In a robot's shoulder joint, a housing must hold the motor's stator in line with the gear unit ahead of it. The gear unit ends in a flat face with a 73.96 mm pilot, 2 mm long, and three M3 threads on an 83 mm circle. From that face, the stator's 75.94 mm core begins at 13 mm and ends at 39 mm; its winding, 72 mm across, stands out 5 mm at each end. A bearing shield with a 75.96 mm pilot, 1.5 mm long, closes the housing at 46.5 mm, and long M3 screws pass through the shield to the gear unit. The whole drive slides into a 90 mm bore. Torque on the stator peaks near 2.3 N·m. We make 200 a year.

The tube is turned from 6061-T6 and drilled in a jig. Its outside is 89.5 mm, so the drive slides into the 90 mm bore with 0.25 mm all round.

Inside are two diameters. At the gear end, 74 mm fits the pilot and clears the winding by 1 mm. From 13 mm on, 76 mm takes the stator and, at the far end, the shield's pilot. The step between them is a 1 mm shoulder that stops the stator at its right depth.

The stator is bonded in. Over 76 mm diameter and 26 mm length, 2.3 N·m shears the adhesive at about 0.01 MPa.

Three 3.4 mm holes run the full 46.5 mm through the wall for the long screws. They leave 1.8 mm of metal inside and 1.55 mm outside, which is why the wall is no thinner.

The model, in CadQuery:

```python
"""Motor housing 25. The gear unit's face lies at z = -27.5, and the housing runs from there towards -z, to z = -74."""

import cadquery as cq

coil_room = 5.5
body = 90
depth = 27.5
out_z = 21
length = 55.5
motor = 76
stack = 26
ROTOR_FLANGE = 3.5
TIE_AT = 60
clear = 3.4

# Where things lie along a drive, and its derived diameters.
input_end = out_z + 1 - length
rotor_top = input_end - ROTOR_FLANGE - 3
rotor_end = rotor_top - stack - 2.5
shield = rotor_end - coil_room
tie_pcd = (motor + body) / 2
outside = body - 0.5

housing = (
    cq.Workplane("XZ")
    .polyline([
        (motor / 2, shield),
        (outside / 2, shield),
        (outside / 2, -depth),
        (motor / 2 - 1, -depth),
        (motor / 2 - 1, rotor_top - 0.5),
        (motor / 2, rotor_top - 0.5),
    ])
    .close()
    .revolve(360, (0, 0, 0), (0, 1, 0))
    .faces("<Z or >Z")
    .edges()
    .chamfer(0.5)
)

ties = (
    cq.Workplane("XY", origin=(0, 0, shield - 1))
    .polarArray(tie_pcd / 2, TIE_AT, 360, 3)
    .circle(clear / 2)
    .extrude(length)
)

result = housing.cut(ties)
```
